This is the upright of a height-adjustable leg under a roller table, 900 a year. Heights count from its lower end. The plate under the table's rail lies 482 mm up. A 70 mm wide flat foot slides on the outer face and is clamped by two M10 bolts, 27 and 55 mm up on the centre line. They screw into a tapped plate, 66 mm wide, 48 mm high and 10 mm thick, fixed behind that wall, and nothing may stand proud under the foot. An M16 jack screw rises inside, 5 mm inward of the middle, through a nut in the lower end. A 50 mm square hollow tie is welded to the inner face, centred 92 mm up. The post carries 6 kN down and 250 N sideways across the table at its top; nothing braces it lengthwise.

Stock rectangular tube, 80 × 40 × 3 mm in S235, does this with a saw cut and a drilling jig. The 80 mm side runs along the table, where there is no brace, and gives the foot a flat face. Inside, 74 mm takes the 66 mm tapped plate.

Across the table, 250 N × 390 mm above the tie is 98 Nm on about 8.8 cm³, or 11 MPa. The 6 kN adds about 9 MPa.

The outer wall has two 11 mm holes for the clamp bolts. Two more 11 mm holes, 24 mm either side of the centre line and 41 mm up, let the tapped plate be plug-welded from outside and dressed flush under the foot. A 6 mm hole in the inner wall, 92 mm up, lets the closed tie breathe while it is welded and coated.

CAD program (build123d, mm):

```python
"""Post."""

from build123d import *

PLATE = 8
BOX_WALL, BOX_R = 3, 6
M10_CLEAR = 11
RAIL_TOP = 680
RAIL_H = 110
RAIL_BOTTOM = RAIL_TOP - RAIL_H
POST_W, POST_D, POST_Z = 40, 80, 80
POST_L = RAIL_BOTTOM - PLATE - POST_Z
TIE_Z = 172
VENT_D = 6  # lets the tie breathe into the post
CLAMP_Z = 121
CLAMP_PITCH = 28
PLUG_D, PLUG_PITCH = 11, 48  # plug welds of the nut plate, dressed flush behind the slider


def box_section(width, height):
    with BuildSketch() as section:
        RectangleRounded(width, height, BOX_R)
        RectangleRounded(width - 2 * BOX_WALL, height - 2 * BOX_WALL, BOX_R - BOX_WALL, mode=Mode.SUBTRACT)
    return section.sketch


def pair(pitch, x=0):
    return [(x, -pitch / 2), (x, pitch / 2)]


with BuildPart() as post:
    with BuildSketch():
        add(box_section(POST_W, POST_D))
    extrude(amount=POST_L)
    with BuildSketch(Plane.YZ):
        with Locations((0, CLAMP_Z - POST_Z)):
            with Locations(*pair(CLAMP_PITCH)):
                Circle(M10_CLEAR / 2)
            with GridLocations(PLUG_PITCH, 0, 2, 1):
                Circle(PLUG_D / 2)
    extrude(amount=POST_W / 2, mode=Mode.SUBTRACT)
    with BuildSketch(Plane.YZ):
        with Locations((0, TIE_Z - POST_Z)):
            Circle(VENT_D / 2)
    extrude(amount=-POST_W / 2, mode=Mode.SUBTRACT)

result = post.part
```
